With the switch off and the door open, the incoming contacts and straps of our 600 V unit are still live. Design the cover that closes their front against fingers; it must need a tool to remove. We make 1,500 units a year.

Datum: the rotor axis at the middle pole, x right, z up.

- Live copper lies between x 64 and 278, and z −118 and 160.
- Three arc chutes, at z 115, 0 and −115, offer flat fronts with pilot holes for 2.9 screws at x 67, 20 above and below each chute's middle.
- Horizontal barriers 2.4 thick meet the cover from behind at z ±172.5. Each has a tab at x 152, 30 wide and 8 long, with 2 mm radii at its root.
- Guards close the left side at x 58.
- The end wall stands at x 340, and a steel plate overhead at z 182.

A flat panel is enough, because the chutes and barriers already give it a level seat. GPO-3 laminate, 2.4 thick, insulates and resists arcs, and routing needs no mould.

The panel runs from x 48 to 332. It covers the guards by 10 on the left, and the 8 left at the end wall is too narrow for a finger. Its height of 358 reaches 6.5 past each barrier's middle, enough to hold a slot for the tab, and clears the plate overhead by 3.

Each slot is 38 × 4. The extra length passes the radii at the tab's root, and the extra width lets the barrier find its way in. The tabs then keep the panel from shifting up or down. Six screws sit in the chutes at the left. Their holes are 3.5 for 2.9 screws, which take up the spread between three separate chutes.

These six alone would not keep fingers out, because nothing would stop the panel's right-hand part from being pulled forward: the tabs slide out of their slots. The right edge is 265 from the screws, and a pull of 10 N there would bend it about 15 forward, enough to let a finger in. So the panel has two more 3.5 holes, at x 290, z ±160. Midway between them, the same pull bends the last 84 of the panel, taken as a strip on its own, by 10 × 320³ / (48 × 10,000 × 97) = 7. Here 10,000 N/mm² is the laminate's stiffness and 97 mm⁴ the strip's section. The end wall runs on in front of the panel, so the gap there stays 8. Along the top and bottom, where the panel could lift off the barriers, the screws are 223 apart. There the last 38 of the panel, less the 4 of the slot, has a section of 39 mm⁴ and bends by 10 × 223³ / (48 × 10,000 × 39) = 6, less than the 12 of a test finger.

The panel relies on the end wall for these two screws. The wall's designer is asked for a steel angle behind each hole, 60 × 20 × 1.5 and 15 long, its short leg riveted to the wall and its long leg level with the chutes' fronts and drilled for the same 2.9 screw. The wall goes on after the panel, so these two screws are driven last, through the door opening. The angles stay over 100 in front of the live straps. The barriers cannot carry the screws: the lower one only stands in slots of the pan behind it, and would come forward with the panel.

The model, in build123d:

```python
"""Line shield. Covers the front of the fixed contacts and line straps, which stay live with the switch off."""

from build123d import *

FRONT = Vector(0, 1, 0)
ROUTED_R = 2  # inside corners of the laminates
BARRIER_T = 2.4
POLE_PITCH = 115
MIDDLE_POLE = 250
POLE_ZS = [MIDDLE_POLE + i * POLE_PITCH for i in (1, 0, -1)]
SHIELD_XS = (48, 332)
SHIELD_TAB = 152
TAB_L = 30
CHUTE_X = 60
CHUTE_H = 144
SHIELD_SCREWS = [(7, CHUTE_H, z) for z in (-20, 20)]
SHIELD_END_SCREWS = [(290, 0, z) for z in (-160, 160)]  # into angles on the end wall, against a forward pull


def shifted(points, *origins):
    return [Vector(origin) + Vector(point) for origin in origins for point in points]


def facing(way, points):
    """Places whose z axis points that way."""
    return [Plane(Vector(point), z_dir=way).location for point in points]


def holes(way, d, points, reach=8):
    """Round holes in the piece being built, to both sides of each point."""
    with Locations(*facing(way, points)):
        Cylinder(d / 2, 2 * reach, mode=Mode.SUBTRACT)


with BuildPart() as shield:
    with BuildSketch(Plane.XZ):
        with Locations((sum(SHIELD_XS) / 2, 0)):
            RectangleRounded(SHIELD_XS[1] - SHIELD_XS[0], 3 * POLE_PITCH + 13, 5)
        with Locations((SHIELD_TAB, 0)), GridLocations(0, 3 * POLE_PITCH, 1, 2):
            SlotCenterToCenter(TAB_L + 2 * ROUTED_R, 4, mode=Mode.SUBTRACT)
    extrude(amount=-BARRIER_T)
    holes(FRONT, 3.5, shifted(SHIELD_SCREWS, *[(CHUTE_X, -CHUTE_H, z - MIDDLE_POLE) for z in POLE_ZS]))
    holes(FRONT, 3.5, SHIELD_END_SCREWS)

result = shield.part
```
